Twelve SC duplex couplers have to sit in the front of a 1U splice drawer, and this part carries them and closes the box.

Datum: centreline, front face y = 0, housing underside z = 0. The opening between the rack ears is 433 wide, and the top may reach z 43.6. A housing lip lies behind the top edge, its upper face at z 41.6.

Each coupler enters from behind: body 9.6 x 25.6, flange 9.6 x 35, two 2 mm screws 30.7 apart along the flange. Fingers must reach every plug.

Captive closing screws sit at x = ±206, z 24, in 7.5 holes, with collars 9 in diameter on the panel's front. Close behind the panel, the housing's tabs for their nuts reach in to |x| 198. The drawer offers M2.5 threads behind the panel at x = ±206, z 8.7, and above its lower edge at x = 0 and ±188, y 11.5; the floor's underside is at z 1.61. Housing tongues start at |x| 196.5.

Loads: 40 N forward on any plug, 100 N pull by hand. Needed: 4,000 a year, dry rooms.

Laid flat, twelve 35 mm flanges need 420 mm behind the panel, but the housing's nut tabs leave 396. So the couplers stand upright at 34.5 mm pitch, a row 389 mm long, with about 25 mm between neighbours for fingers.

The panel is 1.21 mm DC01, turret punched, with both long edges folded back, then powder coated. It is 431.4 wide, which leaves 0.8 to each ear. The top fold is 6.5 deep, with its underside 0.8 above the housing's lip. The lower fold reaches 17 mm back under the floor to take three screws, and there it stops at |x| 195, clear of the tongues.

Cutouts are 10 x 26, 0.2 mm round each body. The flanges overlap them by 4.5 mm at top and bottom, so a pull on a plug bears on steel and not on the small screws. The row is centred at z 20.7, where the lower screw holes end 1.3 mm above the bend.

The M2.5 holes are countersunk, so the heads lie flush.

The part in CadQuery (millimetres):

```python
"""Front panel."""

import cadquery as cq

T = 1.21
HEIGHT = 43.6
BODY_W = 433
SIDE_X = BODY_W / 2
TONGUE_W = 20
PAD_H = 0.4
LOCK_X = 206
LOCK_Z = 24
PANEL_X, PANEL_Z, PANEL_FLANGE = SIDE_X - 0.8, PAD_H, 6.5  # it passes between the ears
FOOT_X, FOOT_L = SIDE_X - TONGUE_W - 1.5, 17  # the lower flange reaches on under the floor
FOOT_SCREWS = [(x, 11.5) for x in (-188, 0, 188)]
LOCK_HOLE = 7.5
FIXING_Z = 8.7
FIXING_HOLE = 2.9
FIXING_HEAD = 4.7
ADAPTERS, ADAPTER_PITCH = 12, 34.5
ADAPTER_Z = 20.7
CUTOUT_W = 10
CUTOUT_H = 26
SCREW_PITCH = 30.7
SCREW_HOLE = 2.4
SIDES = (-1, 1)
ADAPTER_XS = [(i - (ADAPTERS - 1) / 2) * ADAPTER_PITCH for i in range(ADAPTERS)]
FROM_BELOW = (True, False, False)


def both(points):
    """The points and their mirror images across x = 0."""
    return [(s * x, y) for x, y in points for s in SIDES]


inside = (
    cq.Workplane("XY", origin=(0, T, PANEL_Z + T))
    .box(2 * PANEL_X, PANEL_FLANGE - T, HEIGHT - PANEL_Z - 2 * T, centered=FROM_BELOW)
    .edges("|X and <Y")
    .fillet(T)
)
foot = cq.Workplane("XY", origin=(0, PANEL_FLANGE, PANEL_Z)).box(
    2 * FOOT_X, FOOT_L - PANEL_FLANGE, T, centered=FROM_BELOW
)
panel = (
    cq.Workplane("XY", origin=(0, 0, PANEL_Z))
    .box(2 * PANEL_X, PANEL_FLANGE, HEIGHT - PANEL_Z, centered=FROM_BELOW)
    .edges("|X and <Y")
    .fillet(2 * T)
    .cut(inside)
    .union(foot)
)

panel = (
    panel.copyWorkplane(cq.Workplane("XZ"))
    .pushPoints([(x, ADAPTER_Z) for x in ADAPTER_XS])
    .rect(CUTOUT_W, CUTOUT_H)
    .pushPoints([(x, ADAPTER_Z + s * SCREW_PITCH / 2) for x in ADAPTER_XS for s in SIDES])
    .circle(SCREW_HOLE / 2)
    .pushPoints(both([(LOCK_X, LOCK_Z)]))
    .circle(LOCK_HOLE / 2)
    .cutBlind(-T)
)

# The heads of the panel's screws: two in its face, three underneath.
underside = cq.Plane(origin=(0, 0, PANEL_Z), xDir=(1, 0, 0), normal=(0, 0, -1))
panel = (
    panel.copyWorkplane(cq.Workplane("XZ"))
    .pushPoints(both([(LOCK_X, FIXING_Z)]))
    .cskHole(FIXING_HOLE, FIXING_HEAD, 90, depth=T)
    .copyWorkplane(cq.Workplane(underside))
    .pushPoints([(x, -y) for x, y in FOOT_SCREWS])
    .cskHole(FIXING_HOLE, FIXING_HEAD, 90, depth=T)
)

result = panel
```
